Job: turn the stroke of a gripper's nut into the swing of one finger. Origin on the fixed pivot, y toward the fingertip, z along the pins.

1. The pivot is a 3 mm pin fixed in the gripper's body.
2. The finger hangs on a 3 mm pin at (0, 42), which is fixed in the finger.
3. The nut moves along y and has a cross slot 3.05 mm wide. It drives a 3 mm pin at (-17.2, -5.3), which nothing else holds.
4. The body's slot is 10.2 mm wide along z.
5. A parallel link, 6.4 mm wide, runs on the +x side. Its centre line comes as near as 7.5 mm.

The part swings 33° inward and 32° outward. At the motor's peak the nut presses on the drive pin with 295 N. Dry indoor use, 400 a year, and play at the fingertip should stay small.

This is a bell crank with three 3 mm pins, and the neighbouring link limits its width. Both arms are 6.4 mm wide: with the links nearest, 7.5 - 3.2 - 3.2 leaves 1.1 mm between them. It is 10 mm thick, so it runs in the body's slot with 0.1 mm a side and guides itself.

At the peak the pivot carries 295 N × 18 mm = 5.3 N m. Through the pivot hole the section has 195 mm⁴, so the stress is 5,310 × 3.2 / 195 = 87 MPa. I choose 7075-T6, because only 1.7 mm of metal stands round each hole and the part is too small for the alloy's price to matter.

It is milled from a block. The pivot and finger holes are reamed to 3.05 mm to turn on their pins; the drive pin's hole is reamed to 2.98 mm to grip it. A 3.2 mm radius fills the inner corner between the arms. Tumbling takes off the burrs before anodising.

The model, in FreeCAD:

```python
"""Finger crank."""

import math
import FreeCAD as App
import Part
from FreeCAD import Vector

LINK_LENGTH, LINK_W, LINK_T, PIN_D, PIN_PLAY = 42, 6.4, 10, 3, 0.05
PIN_SEAT = 2.98  # an undersize reamer's hole grips a dowel pin
CRANK_ARM, CRANK_ANGLE = 18, -107


def polar(radius, angle):
    return Vector(radius * math.cos(math.radians(angle)), radius * math.sin(math.radians(angle)), 0)


def crank_tip(swing=0):
    """The drive pin, from the crank's pivot, when the links have swung out so far."""
    return polar(CRANK_ARM, 90 - CRANK_ANGLE - swing)


def line(a, b):
    return Part.LineSegment(a, b).toShape()


def arc(a, b, c):
    return Part.Arc(a, b, c).toShape()


def drilled(shape, places, d):
    """Cuts a round hole through the crank at each place."""
    for place in places:
        base = place - Vector(0, 0, LINK_T / 2 + 1)
        shape = shape.cut(Part.makeCylinder(d / 2, LINK_T + 2, base))
    return shape


r = LINK_W / 2
fillet = 3.2
end = Vector(0, LINK_LENGTH, 0)
tip = crank_tip()
across = Vector(r, 0, 0)
side = polar(r, -CRANK_ANGLE)  # from the drive arm's centre line to its inner side

# the fillet in the corner between the two arms
middle = 90 - CRANK_ANGLE / 2
center = polar((r + fillet) / math.sin(math.radians(abs(CRANK_ANGLE) / 2)), middle)
fillet_start = center + Vector(fillet, 0, 0)
fillet_mid = center - polar(fillet, middle)
fillet_end = center - polar(fillet, -CRANK_ANGLE)

shape = Part.Wire([
    line(across, end + across),
    arc(end + across, end + Vector(0, r, 0), end - across),
    line(end - across, fillet_start),
    arc(fillet_start, fillet_mid, fillet_end),
    line(fillet_end, tip + side),
    arc(tip + side, tip + polar(r, 90 - CRANK_ANGLE), tip - side),
    line(tip - side, -side),
    arc(-side, -polar(r, middle), across),
])
shape.translate(Vector(0, 0, -LINK_T / 2))

crank = Part.Face(shape).extrude(Vector(0, 0, LINK_T))
crank = drilled(crank, [Vector(0, 0, 0), end], PIN_D + PIN_PLAY)
crank = drilled(crank, [tip], PIN_SEAT)

result = crank
Part.show(result)
```
